Lower skin for the left inner wing panel of a 150 kg unmanned aircraft.

- Datum: leading edge at the centreline; x aft, y outboard, z up. Sweep 15.5°, chord 620 mm.
- The panel runs from y = 120 to 1,300; leave 0.5 mm at each end.
- Lower contour, square to the leading edge: (17, -20.5), (55, -31), (464, -11), (597, 18), blended at R60 and R150.
- The upper skin, 0.38 mm thick, wraps the nose to 41 mm behind the leading edge. Lap inside it.
- Stringers lie 70, 116, 205, 247, 290, 335, 385, 450 and 505 mm behind the leading edge and, from y = 310, a spar web at 162, all ending inboard of the pylon; a trailing strip lies from 576. Outboard of the pylon the next rib is at y = 1,297.
- M6 nuts at (260, 290) and (517, 1,215) need socket access.
- A pylon passes through, x 400 to 848, y 1,047 to 1,153.
- Air load up to 1.2 kPa; rain.
- 12 a year.

The contour is constant along the span, so a flat sheet can be cut complete and then rolled, with no mould. I use 0.38 mm 6061-T6, painted outside.

Inboard of the pylon the widest unsupported strip is about 89 mm, between the stringers at 116 and 205, where the spar web has not yet begun. With the whole air load on it, the sheet bends at 0.0012 x 89² / (2 x 0.38²) = 33 MPa, which is low. Outboard of the pylon it spans 142 mm to the end rib without stringers, which gives two and a half times that, about 84 MPa, provided that filled resin ties the opening's edge to the pylon.

The front edge starts 26 mm behind the leading edge, giving a 15 mm lap under the upper skin. The outside is set in by 0.53 mm, the upper skin's thickness plus 0.15 mm of glue.

Two 22 mm ports pass a socket to the nuts. The pylon's opening is 456 x 107 mm: 4 mm of play fore and aft lets the pylon go through, while about 0.5 mm at the sides keeps the gap small. The edges are brushed to R0.15, about all that this thickness allows.

The model, in build123d:

```python
"""Left root bottom. The origin is the leading edge at the brief's y = 120; x lies square to the leading edge, and the panel runs along it toward -y."""

import math
from functools import cache
from build123d import *

UP = Vector(0, 0, 1)
RIGHT = Vector(0, 1, 0)
BOND = 0.15
GAUGE = 2.28
BEND_R = 4
EDGE_R, EDGE_SHARE = 0.3, 0.4  # sheet too large to tumble has its edges brushed round by hand: radius, and its greatest share of the thickness
CLEAR = {3: 3.4, 4: 4.5, 5: 5.5, 6: 6.6, 8: 9}  # clearance holes by thread
SWEEP = 15.5
CHORD = 620
RAKE, SWEEP_COS = math.tan(math.radians(SWEEP)), math.cos(math.radians(SWEEP))
UPPER_FOIL = [(CHORD, 22), (482, 31, 150), (364, 54, 900), (183, 71, 560), (67, 53, 225), (16, 27, 70), (0, 8, 19), (0, -9, 15), (18, -20.5, 40)]
LOWER_FOIL = [(57, -31, 60), (482, -11, 150), (CHORD, 18)]
SQUARE_FOIL = [(x * SWEEP_COS, *rest) for x, *rest in UPPER_FOIL + LOWER_FOIL]
SKIN, SKIN_LAP = 0.38, (27, 43)
SKIN_STEP = SKIN + BOND  # the lower skin lies so far inside the upper one
ROOT_Y = 120
JOINT_Y = 1300
SEAM = 0.5
MAIN_AT = (180, 20.2)
SPAR_BOLT_YS, BOLT_PORTS = (290, 1215), (13, 22)  # ports in the upper and the lower skin
PORT_AT, PORT_SIZE = (262, 1225), (66, 20)  # inspection port over the wing's plug, under a flap
BOOM_Y = 1100
BOOM = (101.6, 139.7, 24.5, 0.91)
PYLON = (400, 848)
PYLON_PLAY = 4
PYLON_T = GAUGE


def roundings(corners):
    """For each corner (x, y) or (x, y, radius): where its rounding starts, the corner, where it ends, and its half angle."""
    points, runs = [Vector(c[0], c[1]) for c in corners], []
    for k, (corner, point) in enumerate(zip(corners, points)):
        back, on = (points[k - 1] - point).normalized(), (points[(k + 1) % len(points)] - point).normalized()
        half = math.radians(back.get_angle(on)) / 2
        cut = corner[2] / math.tan(half) if len(corner) > 2 else 0
        runs.append((point + back * cut, point, point + on * cut, half))
    return runs


def outline(corners, stretch=1):
    """A face through corners, rounded where they have a radius; stretch draws it out along x."""
    runs, edges = [(*(Vector(point.X * stretch, point.Y) for point in run[:3]), run[3]) for run in roundings(corners)], []
    for (start, corner, end, half), following in zip(runs, runs[1:] + runs[:1]):
        if (end - start).length > 1e-6:
            edges.append(Edge.make_tangent_arc(start, corner - start, end) if stretch == 1 else Edge.make_bezier(start, corner, end, weights=[1, math.sin(half), 1]))
        if (following[0] - end).length > 1e-6:
            edges.append(Edge.make_line(end, following[0]))
    face = Face(Wire(edges))
    return face if face.normal_at().Z > 0 else -face


def inset(corners, by):
    """Anticlockwise corners moved inward; by is one distance, or one for each edge that leaves a corner."""
    by = by if isinstance(by, list) else [by] * len(corners)
    points, moved = [Vector(c[0], c[1]) for c in corners], []
    for k, (corner, point) in enumerate(zip(corners, points)):
        before, after = (point - points[k - 1]).normalized(), (points[(k + 1) % len(points)] - point).normalized()
        turn = before.cross(after).Z
        spot = point + (after * by[k - 1] - before * by[k]) / turn
        moved.append((spot.X, spot.Y, *(max(r - min(by[k - 1], by[k]) * math.copysign(1, turn), 0.5) for r in corner[2:])))
    return moved


def oblong(x0, x1, y0, y1, radius=0):
    return outline([(x, y, radius) for x, y in ((x0, y0), (x1, y0), (x1, y1), (x0, y1))])


def strip(corners, thickness):
    """The section of a bent sheet: corners of its outside, anticlockwise. A corner without a radius is bent on the brake."""
    bent = [corners[0], *((*c, BEND_R + thickness)[:3] for c in corners[1:-1]), corners[-1]]
    ends = [Vector(*a) + UP.cross((Vector(*c[:2]) - Vector(*b[:2])).normalized()) * thickness for a, b, c in ((corners[0], *corners[:2]), (corners[-1], *corners[-2:]))]
    inner = inset([(*corners[0], 1), *bent[1:-1], (*corners[-1], 1)], thickness)[1:-1]
    return outline([*bent, (ends[1].X, ends[1].Y), *inner[::-1], (ends[0].X, ends[0].Y)])


def mirrored(shape):
    with BuildPart() as part:
        mirror(shape, about=Plane.XZ)
    return part.part


def dressed(sheet, thickness, below=math.inf):
    """A cut sheet with its edges rounded, or those below a height. Screw holes and the edges across its thickness stay as cut."""
    normals = {}
    with BuildPart() as part:
        add(sheet)
        for face in part.faces():
            for edge in face.edges():
                normals.setdefault(edge, []).append(face.normal_at(edge @ 0.5))
        sharp = [edge for edge, sides in normals.items() if sides[0].get_angle(sides[-1]) > 45 and edge.center().Z < below]
        holes = [edge for edge in sharp if edge.is_closed and edge.length < math.pi * CLEAR[8]]
        fillet([edge for edge in sharp if edge.length > 1.1 * thickness and edge not in holes], min(EDGE_R, EDGE_SHARE * thickness))
    return part.part


def skin_line(upper, end):
    """Corners of a skin's outside, square to the sweep, as far as end along the chord. The upper one wraps the nose."""
    def between(a, b, x):
        return x * SWEEP_COS, a[1] + (b[1] - a[1]) * (x * SWEEP_COS - a[0]) / (b[0] - a[0])

    line = SQUARE_FOIL[len(UPPER_FOIL)::-1] if upper else inset(SQUARE_FOIL, SKIN_STEP)[len(UPPER_FOIL) - 1:]
    line[0] = between(*line[:2], SKIN_LAP[upper])
    if end < CHORD:
        line[-2:] = [between(*line[-3:-1], end)]
    return line[::-1] if upper else line


def on_plan(at, y, start):
    return RAKE * (y - start) + at, y - start


def root_cutouts(upper):
    """What is cut out of a right root skin, seen from above."""
    ports = [Pos(*on_plan(MAIN_AT[0], y, ROOT_Y)) * Face(Wire.make_circle(BOLT_PORTS[not upper] / 2)) for y in SPAR_BOLT_YS]
    if upper:
        return [*ports, Pos(*on_plan(*PORT_AT, ROOT_Y)) * oblong(-PORT_SIZE[0] / 2, PORT_SIZE[0] / 2, -PORT_SIZE[1] / 2, PORT_SIZE[1] / 2, 9)]
    half, shift = BOOM[0] / 2 + PYLON_T + 0.6, RAKE * ROOT_Y
    return [*ports, oblong(PYLON[0] - PYLON_PLAY - shift, PYLON[1] + PYLON_PLAY - shift, BOOM_Y - ROOT_Y - half, BOOM_Y - ROOT_Y + half, 3.5)]


def wing_skin(upper, length, cutouts, end):
    """Drawn square to the sweep, as it is rolled; its ends and cutouts are given in the line of flight."""
    plan = outline([on_plan(x, y, 0) for x, y in ((-10, SEAM), (CHORD + 10, SEAM), (CHORD + 10, length - SEAM), (-10, length - SEAM))])
    with BuildPart() as part:
        with BuildSketch(Plane.XZ.offset(CHORD)):
            add(strip(skin_line(upper, end), SKIN))
        extrude(amount=length + 2 * CHORD, dir=RIGHT)
        extrude(Rot(0, 0, SWEEP) * plan, 100, both=True, mode=Mode.INTERSECT)
        for cutout in cutouts:
            extrude(Rot(0, 0, SWEEP) * cutout, 100, both=True, mode=Mode.SUBTRACT)
    return part.part


def root_skin(upper):
    return wing_skin(upper, JOINT_Y - ROOT_Y, root_cutouts(upper), CHORD)


@cache
def make_right_root_bottom():
    return dressed(root_skin(False), SKIN)


@cache
def make_left_root_bottom():
    return mirrored(make_right_root_bottom())


result = make_left_root_bottom()
```
